- Drives a small toothed belt inside a robot's wrist, one to one with a 20-tooth wheel.
- Datum: the collar on its shaft, 19 mm across, which it stands against.
- Shaft: 9.98 mm across, 12.2 mm long beyond the collar, with a 3 × 3 × 8 mm key centred at 6.25 mm.
- Outside it, a loose disc of 35 mm is clamped on by an M4 screw in the shaft's end. The disc bears on the pulley at 12.5 mm and guards the belt's outer edge.
- Belt: HTD 5M, 9 mm wide, its middle 7 mm from the collar. It goes on from the outside, after the pulley, and must not climb off inward.
- Peak 1.1 N m, up to 3,600 rpm, dry and closed in.
- Two in each robot: 2,000 a year.

The belt has to go on sideways between fixed shafts, so the pulley has a rim on its inner side only, and the loose disc closes the other. The rim is 35 mm across and 1.5 mm thick. It stands 2.15 mm above the 30.7 mm tooth tips, just higher than the back of the belt.

Twenty teeth on an 11 mm face leave the 9 mm belt 1 mm to each side. With the rim the pulley is 12.5 mm long, 0.3 mm longer than its shaft end, so the screw clamps the pulley and not the shaft.

The bore is 10 mm, which slides on by hand, and a broached keyway takes the torque: 1.1 N m at 5 mm is 220 N on the key. C45 bears that and resists belt wear better than aluminium. The blank is turned, then grooved on the mill.

The model, in build123d:

```python
"""Fork pulley. Its outer end, where the loose disc bears, is z = 0; its rim's end, at z = 12.5, stands against the shaft's collar."""

import math
from typing import NamedTuple
from build123d import *

def polar(r, angle):
    return r * math.cos(math.radians(angle)), r * math.sin(math.radians(angle))


def corners(u, v):
    return [(u, v), (-u, v), (-u, -v), (u, -v)]


def oblong(x0, x1, y0, y1):
    return [(x0, y0), (x1, y0), (x1, y1), (x0, y1)]


class Seat(NamedTuple):
    """A round machined face or bore: it stands on its floor, and may have a lead-in at the given height."""
    floor: Plane
    d: float
    height: float
    lead: float = 0


class Flat(NamedTuple):
    """A milled flat or pocket with round corners, standing on its floor."""
    floor: Plane
    length: float
    width: float
    r: float
    height: float


class Notch(NamedTuple):
    """A V-shaped notch; it runs along the x of its face."""
    top: Plane
    length: float = 6
    depth: float = 1.5


class Pulley(NamedTuple):
    """A belt pulley: teeth from z = 0 up, then its rim, then the steps of its hub (diameter, length)."""
    teeth: int
    width: float
    rim: tuple
    hub: tuple
    bore: float
    key: int
    recess: tuple = ()  # diameter and depth, at the toothed end
    lead: float = 0.3  # the chamfer that leads it into its belt

    @property
    def tip(self):
        return self.teeth * BELT_PITCH / math.tau - PITCH_LINE

    @property
    def length(self):
        return self.width + self.rim[1] + sum(length for _, length in self.hub)


KEY = 3
BELT_PITCH = 5
PITCH_LINE = 0.57
GROOVE_W = 3
GROOVE_DEPTH = 2.2
TOOTH_TIP_R = 0.5
FORK_TEETH, FORK_FACE, FORK_RIM = 20, 11, (35, 1.5)
PULLEY_SEAT = 10
FORK_PULLEY = Pulley(FORK_TEETH, FORK_FACE, FORK_RIM, (), PULLEY_SEAT, KEY)


def spun(profile, plane=Plane.XY):
    """A solid of revolution from radii and heights."""
    points = [(r, 0, z) for r, z in profile]
    return plane * Solid.revolve(Face(Wire.make_polygon([p for p, q in zip(points, points[1:] + points[:1]) if p != q])), 360, Axis.Z)


def outline(points, inset=0.0, r=0.0):
    """A closed outline, anticlockwise, with its sides moved in and its corners rounded."""
    moved = []
    for a, b, c in zip(points[-1:] + points, points, points[1:] + points[:1]):
        n, m = (Vector(p[1] - q[1], q[0] - p[0]).normalized() for p, q in ((a, b), (b, c)))
        moved.append(Vector(b) + (n + m) * (inset / (1 + n.dot(m))))
    shape = Face(Wire.make_polygon(moved))
    return (shape.fillet_2d(r, shape.vertices()) if r else shape).outer_wire()


def slab(plane, points, start, end, r=0.0):
    return Solid.extrude(Face(plane.offset(start) * outline(points, 0, r)), plane.z_dir * (end - start))


def cutter(feature):
    """The room that a machined feature takes."""
    if isinstance(feature, Seat):
        r, h, lead = feature.d / 2, feature.height, feature.lead
        return [spun([(0, 0), (r, 0), (r, h - lead), (r + lead, h), (0, h)], feature.floor)]
    if isinstance(feature, Flat):
        return [slab(feature.floor, corners(feature.length / 2, feature.width / 2), 0, feature.height, feature.r)]
    if isinstance(feature, Notch):
        return [Solid.make_loft([feature.top.offset(r - feature.depth) * outline(corners(feature.length / 2 + r, r), 0, 0.98 * r) for r in (0.05, feature.depth + 1)], ruled=True)]
    r, core, top = feature.d / 2, feature.drill / 2, feature.sunk
    mouth = [(0, top), (feature.sunk_d / 2, top), (feature.sunk_d / 2, 0)] if top else [(0, 0)]
    point = 0.6 * core if feature.d < 26 else 0
    hole = spun([*mouth, (r, 0), (r, -feature.depth), (core, -feature.depth), (core, -feature.drilled), (0, -feature.drilled - point)])
    return [feature.mouth.location * Pos(u, v) * hole for u, v in feature.at]


def machine(*features):
    """Cuts seats, flats, notches and holes from the piece being built."""
    add([room for feature in features for room in cutter(feature)], mode=Mode.SUBTRACT, clean=False)


def keyway_top(bore, key):
    return bore / 2 + {3: 1.4, 5: 2.3, 6: 2.8}[key]


def keyway(bore, start, end, key=KEY):
    return slab(Plane.XY, oblong(0, keyway_top(bore, key), -key / 2, key / 2), start, end)


def groove_shape(tip):
    """The radius on which a groove's round bottom is centred, and the angle from there to where a tooth's tip radius meets the circle of the tooth tips."""
    root, corner = tip - GROOVE_DEPTH + GROOVE_W / 2, tip - TOOTH_TIP_R
    return root, math.degrees(math.acos((root ** 2 + corner ** 2 - (GROOVE_W / 2 + TOOTH_TIP_R) ** 2) / (2 * root * corner)))


def belt_grooves(tip, teeth, start, width):
    """Cuts the grooves of a belt pulley from the piece being built."""
    root, angle = groove_shape(tip)
    flank = Vector(root, 0) + (Vector(polar(tip - TOOTH_TIP_R, angle)) - Vector(root, 0)).normalized() * GROOVE_W / 2
    with BuildPart() as groove:
        with BuildSketch(Plane.XY.offset(start)):
            with BuildLine():
                bottom = ThreePointArc((flank.X, -flank.Y), (tip - GROOVE_DEPTH, 0), flank)
                TangentArc(bottom @ 1, polar(tip, angle), tangent=bottom % 1)
                Polyline(polar(tip, angle), polar(tip + 1, angle), polar(tip + 1, -angle), polar(tip, -angle))
                TangentArc(bottom @ 0, polar(tip, -angle), tangent=-(bottom % 0))
            make_face()
        extrude(amount=width)
    add([Rot(0, 0, (k + 0.5) * 360 / teeth) * groove.part for k in range(teeth)], mode=Mode.SUBTRACT)


def pulley_profiles(pulley):
    """Outside and inside of a pulley's blank, each from its toothed end."""
    top, r = pulley.width + pulley.rim[1], pulley.bore / 2
    outside = [(pulley.tip - pulley.lead, 0), (pulley.tip, pulley.lead), (pulley.tip, pulley.width), (pulley.rim[0] / 2, pulley.width), (pulley.rim[0] / 2, top)]
    for d, length in pulley.hub:
        outside += [(d / 2, top), (d / 2, top := top + length)]
    inside = [(r + 0.4, 0), (r, 0.4)]
    if pulley.recess:
        d, depth = pulley.recess
        inside = [(d / 2 + 0.4, 0), (d / 2, 0.4), (d / 2, depth), (r, depth)]
    return outside, inside + [(r, top - 0.4), (r + 0.4, top)]


def toothed_pulley(pulley, *holes):
    outside, inside = pulley_profiles(pulley)
    with BuildPart() as piece:
        add(spun(outside + inside[::-1]))
        belt_grooves(pulley.tip, pulley.teeth, 0, pulley.width)
        add(keyway(pulley.bore, 0, pulley.length, pulley.key), mode=Mode.SUBTRACT)
        if holes:
            machine(*holes)
    return piece.part


result = toothed_pulley(FORK_PULLEY)
```
